This frame crosses a survey drone's body at station 260, between the battery bay and the parachute bay. Offsets are from the centreline and heights from the chord plane, in mm.

- Skins: +61 and -46 at the centre, +51 and -37 at offset 80, +21 and -14 at offset 177.
- Lengthwise walls, 2 thick, cross it at offsets ±80.5; ribs, 2 thick, close it at ±177 to ±179.
- A launch hook 1.9 thick crosses at the centre, below -34, and pulls with 200 N. Two plywood cheeks, bonded to it behind the frame, spread the pull over the belly skin, the frame and a floor 2 thick at height -24, which is glued to the frame's rear.
- Battery connector 16 x 8.2 at +58, height 0, with M3 screws 12.5 to each side, in tee nuts with 4 mm barrels; a 12 x 7 connector at -58.
- A latch bracket is screwed on with 2.2 mm screws at height 19, offsets -21.3 and +10.7. Its key, 12 x 3, enters the frame at height 24.5, offset -5.3. Its hand lever swings through the frame at height 40.
- An air-data tube's 7 mm socket passes at -163, height 0.
- Cooling air must pass. 60 a year.

One flat plate can locate all of this, so it is laser-cut from 2 mm birch plywood, and every fitting's position comes from the same cut.

Slots 2.2 mm wide run up from the lower edge to height 6 at the two walls, so the plate drops over them from above. A tenon 6 mm high at each end enters the rib. A 2.1 mm slot at the bottom takes the hook. The plate alone would not hold the hook's pull, which the cheeks and the floor take lengthwise.

Windows between the fittings save weight and let the air through. The top one, 46 mm wide from height 33 to 54, also passes the latch's lever. Solid wood stays round the battery connector, where people push and pull, and across the middle, where the latch bracket seats, with a 12.2 x 3.2 mm key slot above its screws.

The air-data tube's socket has a 7.2 mm hole, which is cut on both sides.

The part in build123d (millimetres):

```python
"""Front bulkhead, lying flat: x is the offset, y the height from the chord plane, and z runs aft from the middle of the sheet."""

import math
from bisect import bisect
from build123d import *

ROOT, TIP, TAIL = 179, 861, 749  # wing seam, winglet seam, end of the tail cone
TAIL_R = 24.6  # inside the tail cone
CHORD_Z = 88  # the chord plane over the soles of the landing pads
LEADING = [(0, 1), (35, 9), (58, 27), (81, 68), (105, 127), (128, 173), (151, 201), (ROOT, 221), (215, 240.5), (260, 264.5), (TIP, 585)]  # offset, station
TRAILING = [(0, 704), (20, 696), (38, 679), (57, 661), (88, 639), (130, 622), (ROOT, 616), (256, 619), (348, 630), (415, 644), (480, 662), (560, 684.5), (TIP, 771)]
CROWN = [(0, 61), (40, 59), (71, 53), (105, 43), (140, 34), (ROOT, 28), (260, 23), (415, 18.5), (600, 15.3), (TIP, 11.3)]  # offset, greatest height
KEEL = [(0, 46), (40, 44.5), (71, 39), (105, 30), (140, 23), (ROOT, 18.5), (260, 14.5), (415, 11.3), (600, 9.2), (TIP, 6.8)]  # offset, greatest depth
SPINE = [(250, 10, 60), (350, 30, 70), (440, 37, 74), (520, 36, 73), (600, 31, 66), (640, 27.8, 59), (661, 26.4, 50), (682, 25.3, 37.5), (703, 24.7, 27.6),
         (718, TAIL_R, 24.9), (730, TAIL_R, TAIL_R), (TAIL, TAIL_R, TAIL_R), (800, TAIL_R, TAIL_R)]  # station, height and half width of the ridge that becomes the tail cone
SCOOP_FROM, SCOOP_CREST, SCOOP_TO, SCOOP_HIGH, SCOOP_HALF = 616, 644, 722, 4, 22  # hood of the cooling intake
CHORD_SHARES = (0, 0.0125, 0.05, 0.1, 0.2, 0.3, 0.4, 0.5, 0.6, 0.7, 0.8, 0.9, 1)
BODY_FOIL = (0, 0.28, 0.54, 0.73, 0.93, 1, 0.99, 0.93, 0.83, 0.68, 0.49, 0.26, 0), (0, 0.28, 0.54, 0.73, 0.93, 1, 1, 0.98, 0.93, 0.83, 0.64, 0.36, 0)
ROOT_FOIL = (0, 0.25, 0.52, 0.72, 0.94, 1, 0.95, 0.82, 0.65, 0.47, 0.31, 0.155, 0), (0, 0.3, 0.57, 0.75, 0.93, 1, 0.99, 0.92, 0.78, 0.6, 0.4, 0.2, 0)
REFLEX_FOIL = (0, 0.24, 0.49, 0.68, 0.87, 0.9, 0.8, 0.6, 0.38, 0.215, 0.13, 0.063, 0), (0, 0.31, 0.58, 0.77, 0.98, 1.1, 1.19, 1.22, 1.17, 1.02, 0.76, 0.41, 0)
REFLEX_FROM, REFLEX_TO = 190, 400  # the reflex grows between these offsets; it trims the aircraft at 18 m/s with the elevons within 2 degrees of neutral
EDGE_ROUND = 0.5  # half thickness inside the trailing edge
STUB_FROM, STUB = ROOT + 6, 110  # the body's forming tools are rounded off beyond the seams
BOND = 0.1  # glue line
RIM = 0.075  # half the glue line between an upper and a lower skin
SHEET = 2
FIT = 0.2
RIB_FACE = ROOT - SHEET  # the inside of a body rib
WALL_X = 80.5
FRONT_S = 260
HALVING_Z = 6  # where slotted frames meet
FLOOR_Z = -24
TENON_Z = -8
TENON_H = 6
PLUG_W = 12
PLUG_H = 7
HOOK_T = 1.9
SOCKETS_X, SOCKETS_Z = 58, 0  # in the front bulkhead: the battery's on the right, the reserve pack's on the left
XT60_W = 16
XT60_H = 8.2
XT60_SCREWS = (-12.5, 12.5)
PITOT_X = -163
PITOT_SOCKET_D = 7
LATCH_Z = 26
LATCH_LUG = (12, 3)
LATCH_SCREW_X = 16
LATCH_SCREW_Z = -7
MICRO_L = 22.8
MICRO_AXIS = 6.1
MICRO_MID = MICRO_AXIS - MICRO_L / 2
LATCH_SCREWS = [(MICRO_MID + side * LATCH_SCREW_X, LATCH_Z + LATCH_SCREW_Z) for side in (-1, 1)]
TAPPING_CLEAR = 2.4
TEE_D = 4
UP, DOWN = 1, -1
RIGHT, LEFT = 1, -1
SIDES = (RIGHT, LEFT)


def fair(table):
    """The natural cubic spline through (u, value) rows, straight beyond its ends."""
    u, v = zip(*table)
    n = len(u) - 1
    h = [b - a for a, b in zip(u, u[1:])]
    slope = [(b - a) / step for a, b, step in zip(v, v[1:], h)]
    pivot, rest, bend = [1.0] * n, [0.0] * n, [0.0] * (n + 1)
    for i in range(1, n):
        share = h[i - 1] / pivot[i - 1] if i > 1 else 0
        pivot[i] = 2 * (h[i - 1] + h[i]) - share * h[i - 1]
        rest[i] = 6 * (slope[i] - slope[i - 1]) - share * rest[i - 1]
    for i in range(n - 1, 0, -1):
        bend[i] = (rest[i] - h[i] * bend[i + 1]) / pivot[i]

    def at(t):
        i = min(max(bisect(u, t) - 1, 0), n - 1)
        d = min(max(t - u[i], 0), h[i])
        start = slope[i] - h[i] * (2 * bend[i] + bend[i + 1]) / 6
        jerk = (bend[i + 1] - bend[i]) / h[i]
        return v[i] + d * (start + d * (bend[i] / 2 + d * jerk / 6)) + (t - u[i] - d) * (start + d * (bend[i] + d * jerk / 2))

    return at


def both_sides(table):
    return fair([(-x, v) for x, v in table[:0:-1]] + table)


def columns(table):
    return [fair([(row[0], row[k]) for row in table]) for k in range(1, len(table[0]))]


def foil(shares):
    return fair([(math.sqrt(c), h) for c, h in zip(CHORD_SHARES, shares)])


def ease(t):
    return math.sin(math.pi / 2 * min(max(t, 0), 1)) ** 2


def spaced(a, b, count):
    return [a + (b - a) * k / count for k in range(count + 1)]


def crowded(a, b, count):
    """Steps that close up at both ends, where a section turns fastest."""
    return [a + (b - a) * ease(k / count) for k in range(count + 1)]


leading = both_sides(LEADING)
trailing = both_sides(TRAILING)
greatest = {UP: both_sides(CROWN), DOWN: both_sides(KEEL)}
body_foil, root_foil, reflex_foil = ({UP: foil(upper), DOWN: foil(lower)} for upper, lower in (BODY_FOIL, ROOT_FOIL, REFLEX_FOIL))
spine_height, spine_width = columns(SPINE)


def height(x, s, face, stub=False):
    """How far the forming tool of the upper or lower skin stands from its parting plane."""
    front, back, shrink = leading(x), trailing(x), 1
    if stub and abs(x) > STUB_FROM:
        shrink = math.sqrt(max(1 - ((abs(x) - STUB_FROM) / STUB) ** 3, 1e-12))
        front, back = (front + back - (back - front) * shrink) / 2, (front + back + (back - front) * shrink) / 2
    wing = spine = 0
    if front < s < back:
        share, full = (s - front) / (back - front), 1 - ease(abs(x) / (ROOT + 40))
        reflex = 0 if stub else ease((abs(x) - REFLEX_FROM) / (REFLEX_TO - REFLEX_FROM))
        shape = sum(part * section[face](math.sqrt(share)) for part, section in ((full, body_foil), (1 - full - reflex, root_foil), (reflex, reflex_foil)))
        wing = shrink * (greatest[face](x) * shape + EDGE_ROUND * share * math.sqrt(math.tanh((back - s) / 2)))
    high, wide = spine_height(s), spine_width(s)
    if high > 1 and abs(x) < wide:
        oval = math.sqrt(1 - (x / wide) ** 2)
        spine = high * (0.95 * oval ** ((wide / high) ** 1.7) + 0.05 * oval)
    scoop = ease((s - SCOOP_FROM) / (SCOOP_CREST - SCOOP_FROM)) * ease((SCOOP_TO - s) / (SCOOP_TO - SCOOP_CREST)) * ease(1 - abs(x) / SCOOP_HALF)
    return (wing ** 5 + spine ** 5) ** 0.2 + SCOOP_HIGH * scoop * (face == UP)


def normal(x, s, face, stub=False):
    step = 1e-5
    across = height(x + step, s, face, stub) - height(x - step, s, face, stub)
    along = height(x, s + step, face, stub) - height(x, s - step, face, stub)
    return Vector(-across, along, face * 2 * step).normalized()


def skin_z(x, s, face, grow=0):
    """The height of the inside of a skin, or of a layer that lies further out by grow."""
    return face * (height(x, s, face) + RIM + grow / abs(normal(x, s, face).Z))


def room(start, way, u, thickness, face):
    """How far a plate that stands along a line may reach toward a skin."""
    places = [(start[0] + way[0] * u + way[1] * t, start[1] + way[1] * u - way[0] * t) for t in (-thickness / 2, thickness / 2)]
    return face * min(face * skin_z(x, s, face, -BOND) for x, s in places)


def between_skins(start, way, first, last, thickness, relief=None):
    """The outline of a plate between the two skins. relief: (from, to, depth) of a step in its top; this plate has none."""
    def edge(face, drop=0):
        return [(u, room(start, way, u, thickness, face) - drop) for u in crowded(first, last, 24)]

    top, bottom = edge(UP), edge(DOWN)
    with BuildSketch() as outline:
        with BuildLine():
            Spline(top)
            Line(top[-1], bottom[-1])
            Spline(bottom)
            Line(bottom[0], top[0])
        make_face()
        if relief:
            a, b, depth = relief
            step = [(u, room(start, way, u, thickness, UP) - depth / abs(normal(start[0] + way[0] * u, start[1] + way[1] * u, UP).Z)) for u in spaced(a, b, 12)]
            with BuildLine():
                Spline(step)
                Polyline(step[-1], (b, 100), (a, 100), step[0])
            make_face(mode=Mode.SUBTRACT)
    return outline.sketch


def windows(start, way, places, rim=5):
    """Lightening holes and cable ways, as high as the plate allows. places: (middle, length) or (middle, length, lowest, highest)."""
    with BuildSketch() as holes:
        for middle, length, *limits in places:
            ends = (middle - length / 2 + 3, middle + length / 2 - 3)
            low = max(room(start, way, u, SHEET, DOWN) for u in ends) + rim
            high = min(room(start, way, u, SHEET, UP) for u in ends) - rim
            low, high = limits or (round(low), round(high))
            with Locations((middle, (low + high) / 2)):
                RectangleRounded(length, high - low, min(length, high - low, 20) * 0.45)
    return holes.sketch


def halving(at, width, face, level=HALVING_Z):
    """A slot from the top or the bottom edge, for the frame that crosses."""
    with Locations(*[(u, level + face * 50) for u in at]):
        Rectangle(width + FIT, 100, mode=Mode.SUBTRACT)


def round_holes(at, d):
    with Locations(*at):
        Circle(d / 2, mode=Mode.SUBTRACT)


def bulkhead_outline(station, holes, relief=None):
    """From rib to rib, slotted over the bay walls, with a tenon into each rib."""
    line, half = ((0, station), (1, 0)), RIB_FACE - BOND
    with BuildSketch() as outline:
        add(between_skins(*line, -half, half, SHEET, relief))
        add(windows(*line, [(side * x, *rest) for x, *rest in holes for side in (SIDES if x else [1])]), mode=Mode.SUBTRACT)
        with Locations(*[(side * half, TENON_Z) for side in SIDES]):
            Rectangle(2 * SHEET, TENON_H)
        halving((-WALL_X, WALL_X), SHEET, DOWN)
    return outline.sketch


AIR = Pos(0, 0, CHORD_Z)


def mirrored(v, side):
    return Vector(side * v.X, v.Y, v.Z)


def on(plane, side=RIGHT, flip="z"):
    """A place on the right half, or its mirror image; flip names the piece's own axis that turns round there."""
    x_dir, z_dir = (mirrored(way, side) * (side if flip == name else 1) for name, way in (("x", plane.x_dir), ("z", plane.z_dir)))
    return AIR * Location(Plane(mirrored(plane.origin, side), x_dir=x_dir, z_dir=z_dir))


def at(x, s, z, side=RIGHT):
    return on(Plane((x, -s, z)), side, "y")


with BuildPart() as bulkhead:
    with BuildSketch():
        add(bulkhead_outline(FRONT_S, [(0, 78, -18, 12), (0, 46, 33, 54), (52, 44, 12, 46), (36, 52, -38, -28), (120, 64)]))
        round_holes([(-PITOT_X, 0), (PITOT_X, 0)], PITOT_SOCKET_D + FIT)
        halving([0], HOOK_T, DOWN, FLOOR_Z - 10)
        round_holes(LATCH_SCREWS, TAPPING_CLEAR)
        round_holes([(SOCKETS_X + u, SOCKETS_Z) for u in XT60_SCREWS], TEE_D + BOND)
        for place, (width, high) in (((MICRO_MID, LATCH_Z - LATCH_LUG[1] / 2), LATCH_LUG), ((SOCKETS_X, SOCKETS_Z), (XT60_W, XT60_H)), ((-SOCKETS_X, SOCKETS_Z), (PLUG_W, PLUG_H))):
            with Locations(place):
                Rectangle(width + FIT, high + FIT, mode=Mode.SUBTRACT)
    extrude(amount=SHEET / 2, both=True)

result = bulkhead.part
```
